Between a robot's elbow and wrist, a torque of up to 18 N·m at about 1,700 rpm must cross from one splined shaft to another whose shoulder faces it 494 mm away. The connecting piece holds a pressed-in splined bush of 33.05 mm diameter and 31 mm length at each end, flush with the end; a faster shaft runs through its middle, 15.9 mm thick with a 23 mm coupling on it, and the space around is at least 60 mm across. It must drop into place endways when the arm is assembled; 1,500 a year.

A shaft runs through the middle, so this has to be a tube. Drawn C45 tube of 38.1 mm with a 3.175 mm wall comes with a 31.75 mm bore, over 4 mm clear of the coupling all round. Only the ends are machined: faced, and bored to 33 mm for 31 mm, which gives each bush a 0.05 mm press and a shoulder to stop on.

The length is 493 mm, so 0.5 mm is free at each shoulder and the tube is never squeezed between the shafts.

The wall is thinnest at the bores, 2.55 mm. There 18 N·m gives 18,000 × 19.05 / 90,400 = 4 MPa of shear. Whirl is no danger either: held at its ends, the tube would start near 25,000 rpm. It could be thinner, but the bushes need the wall to press against.

The part in CadQuery (millimetres):

```python
"""Drive tube, along z. The shafts' shoulders stand at z = 341, toward the elbow, and z = 835, toward the wrist."""

import cadquery as cq

FOREARM_LENGTH = 1016
LEAD = 0.5  # lead-in chamfer

J5_SPLINE_NOSE, J5_SPLINE_LENGTH = 7, 22
RUN_OUT = 10


def spline_shoulder(end, way):
    return end + way * (J5_SPLINE_NOSE + J5_SPLINE_LENGTH + RUN_OUT)


J5_BEVEL_END = 220
J5_THREAD_END = spline_shoulder(J5_BEVEL_END, -1)
QUILL_END = 380
QUILL_SHOULDER = spline_shoulder(QUILL_END, -1)
DRIVE_TUBE_D, DRIVE_TUBE_WALL, BUSH_D, BUSH_LENGTH = 38.1, 3.175, 33, 31
TUBE_START, TUBE_END = QUILL_SHOULDER + 0.5, FOREARM_LENGTH - J5_THREAD_END - 0.5

result = (
    cq.Workplane("XY", origin=(0, 0, TUBE_START))
    .circle(DRIVE_TUBE_D / 2)
    .circle(DRIVE_TUBE_D / 2 - DRIVE_TUBE_WALL)
    .extrude(TUBE_END - TUBE_START)
    .faces("<Z").workplane().hole(BUSH_D, BUSH_LENGTH)
    .faces(">Z").workplane().hole(BUSH_D, BUSH_LENGTH)
    .faces("<Z or >Z").edges().chamfer(LEAD)
)
```
